- One panel serves as both high shelf and floor panel in a 500 mm deep wardrobe cabinet: two per wardrobe, 2,000 a year.
- As a shelf it carries 150 N, spread evenly, with 3 mm of first sag at most. As a floor it carries 250 N but is propped along front and rear.
- It fits between two sides with inner faces 699 mm apart.
- From the middle of the depth, each side presents two cam bolts at ±200 mm and two 8 mm dowels at ±168 mm. The dowels stand out 20 mm. All lie in the middle of the panel's thickness.
- The bolts suit cams 15 mm across and 12 mm high, centred 34 mm from the panel's end, with the bolt axis 8 mm from the cam's driver face.
- The upper face must be clean and white. Heated bedroom.
- Jig drills leave a 4.5 mm point in a 15 mm hole; the router cuts flat but takes 1,250 mm at most.

Sag decides the thickness. For 16 mm MDF with E taken as 2,500 MPa, I = 500 × 16³/12 = 171,000 mm⁴, and 150 N over 699 mm gives 1.6 mm. At 12 mm it would be 3.7 mm. The 16 mm board also puts the bolt's axis, 8 mm from the cam's face, in mid-thickness.

The panel is white-faced and sawn to 699 × 500 mm. Its four cam seats are in the underside, which keeps the top clean. They are 12.5 mm deep and leave 3.5 mm of board. A pointed drill would reach 17 mm and come through, so they are routed flat; at 699 mm the panel fits the machine.

The jig then bores the ends: 8 mm holes, 34 mm deep, let the bolts reach the cams, and others 21.5 mm deep take the dowels with 1.5 mm to spare. The pattern is symmetric, so either long edge can be the front.

The part in CadQuery (millimetres):

```python
"""Wide shelf."""

import cadquery as cq

DEPTH = 500  # of the sides
BOARD = 16
DOOR_W, DOOR_GAP = 364, 3
WIDE = 2 * DOOR_W + DOOR_GAP
SYSTEM = 32
CAM_D = 15
CAM_BORE = 12.5
CAM_SET = 34
CAM_Y = 200
DOWEL_D, DOWEL_L, DOWEL_IN = 8, 30, 10  # length in a board's face
DOWEL_Y = CAM_Y - SYSTEM
END_DEPTH = DOWEL_L - DOWEL_IN + 1.5
BOTH = (-1, 1)


def ends(length, z=0):
    """The two end faces of a board that lies along x."""
    return [cq.Plane((s * length / 2, 0, z), (0, 1, 0), (s, 0, 0)) for s in BOTH]


width = WIDE

length = width - 2 * BOARD
shelf = (
    cq.Workplane("XY")
    .box(length, DEPTH, BOARD)
    .copyWorkplane(cq.Workplane("YX").workplane(offset=BOARD / 2))
    .rarray(2 * CAM_Y, length - 2 * CAM_SET, 2, 2)
    .hole(CAM_D, CAM_BORE)
)
for end in ends(length):
    shelf = (
        shelf.copyWorkplane(cq.Workplane(end))
        .rarray(2 * CAM_Y, 1, 2, 1)
        .hole(DOWEL_D, CAM_SET)
        .copyWorkplane(cq.Workplane(end))
        .rarray(2 * DOWEL_Y, 1, 2, 1)
        .hole(DOWEL_D, END_DEPTH)
    )

result = shelf
```
